Design the gear wheel that passes a servo motor's turn to the hollow input of a robot's base reducer. The input sleeve ends in a flat face, taken as zero, with a Ø52 pilot 5 mm high and six M4 threads on a 62 mm circle; a cable tube runs up through the sleeve. The mating pinion has 20 teeth of module 1.5 at 20° pressure angle. Its axis is 70.5 mm away, and its teeth stand from 1.5 mm below the face to 12.5 mm above it. The case's roof is 15 mm above the face. The pinion gives 7.65 N m at peak, and the wheel turns at up to about 810 rpm in grease, reversing constantly. Output is 800 robots a year with one wheel each.

The centre distance fixes the tooth count: 2 × 70.5 / 1.5 - 20 = 74, and the tip diameter is 114 mm.

Peak tooth force is 7.65 / 0.015 = 510 N. On a 12 mm face with a form factor of about 0.43 that bends a tooth at 510 / (12 × 1.5 × 0.43) = 66 MPa. Bending is mild; wear from constant reversing is what counts. So the wheel is 16MnCr5, turned, hobbed and case-hardened, with the bore ground afterwards to run true on the pilot.

The 12 mm width lies wholly within the pinion's teeth and leaves 3 mm under the roof. A recess of Ø76, 5 mm deep, leaves a 7 mm web for the six screws, whose 4 mm heads disappear in it. The recess has a 0.5 mm radius at its floor, because a sharp corner could crack in the quench. The open Ø52 bore leaves the way free for the cable tube.

The model, in CadQuery:

```python
"""J1 wheel."""

import math
import cadquery as cq

LEAD = 0.5  # lead-in chamfer
CLEAR = {3: 3.4, 4: 4.5, 5: 5.5, 6: 6.6, 8: 9, 10: 11, 16: 18, 20: 22}


def polar(r, angle):
    return r * math.cos(math.radians(angle)), r * math.sin(math.radians(angle))


def ring(count, pcd, start=0):
    return [polar(pcd / 2, start + 360 * k / count) for k in range(count)]


def flank(module, teeth, backlash):
    """One side of a tooth of 20 degrees pressure angle: (radius, degrees from the tooth's middle), root to tip."""
    pitch = module * teeth / 2
    base, root, tip = pitch * math.cos(math.radians(20)), pitch - 1.25 * module, pitch + module

    def roll(r):
        angle = math.acos(min(base / r, 1))
        return math.tan(angle) - angle

    half = (math.pi * module / 2 - backlash) / (2 * pitch) + roll(pitch)
    return [(r, math.degrees(half - roll(r))) for r in (root, (root + pitch) / 2, pitch, (pitch + tip) / 2, tip + 0.25 * module)]


def tooth_gap(module, teeth, backlash, width):
    """The room between two teeth, centred on +x."""
    side = [(r, 180 / teeth - angle) for r, angle in flank(module, teeth, backlash)]
    left, right = ([polar(r, way * angle) for r, angle in side] for way in (1, -1))
    return (
        cq.Workplane("XY")
        .moveTo(*left[0])
        .spline(left[1:], includeCurrent=True)
        .lineTo(*right[-1])
        .spline(right[-2::-1], includeCurrent=True)
        .close()
        .extrude(width)
    )


def cut_teeth(body, module, teeth, width):
    """Spur teeth; one of them stands on +x."""
    gap = tooth_gap(module, teeth, BACKLASH, width).val()
    gaps = [gap.rotate(cq.Vector(0, 0, 0), cq.Vector(0, 0, 1), 360 * (k + 0.5) / teeth) for k in range(teeth)]
    return body.cut(cq.Workplane(obj=cq.Compound.makeCompound(gaps)))


J1_MODULE, J1_TEETH = 1.5, (20, 74)
BACKLASH = 0.08
J1_WHEEL_PILOT = 52
J1_WHEEL_WEB = 7
J1_WHEEL_BOLTS = ring(6, 62)
J1_WHEEL_RECESS = 76
J1_WHEEL_WIDTH = 12

tip = J1_MODULE * (J1_TEETH[1] + 2) / 2
pilot = J1_WHEEL_PILOT / 2
recess = J1_WHEEL_RECESS / 2

wheel = (
    cq.Workplane("XZ")
    .polyline([
        (tip - LEAD, 0),
        (tip, LEAD),
        (tip, J1_WHEEL_WIDTH - LEAD),
        (tip - LEAD, J1_WHEEL_WIDTH),
        (recess + LEAD, J1_WHEEL_WIDTH),
        (recess, J1_WHEEL_WIDTH - LEAD),
        (recess, J1_WHEEL_WEB),
        (pilot + LEAD, J1_WHEEL_WEB),
        (pilot, J1_WHEEL_WEB - LEAD),
        (pilot, LEAD),
        (pilot + LEAD, 0),
    ])
    .close()
    .revolve(360, (0, 0, 0), (0, 1, 0))
)

# A sharp inside corner would crack in the quench.
wheel = (
    wheel.edges("%CIRCLE")
    .filter(lambda e: abs(e.radius() - recess) < 0.01 and abs(e.Center().z - J1_WHEEL_WEB) < 0.01)
    .fillet(LEAD)
)

wheel = wheel.cut(
    cq.Workplane("XY").pushPoints(J1_WHEEL_BOLTS).circle(CLEAR[4] / 2).extrude(J1_WHEEL_WEB)
)

result = cut_teeth(wheel, J1_MODULE, J1_TEETH[1], J1_WHEEL_WIDTH)
```
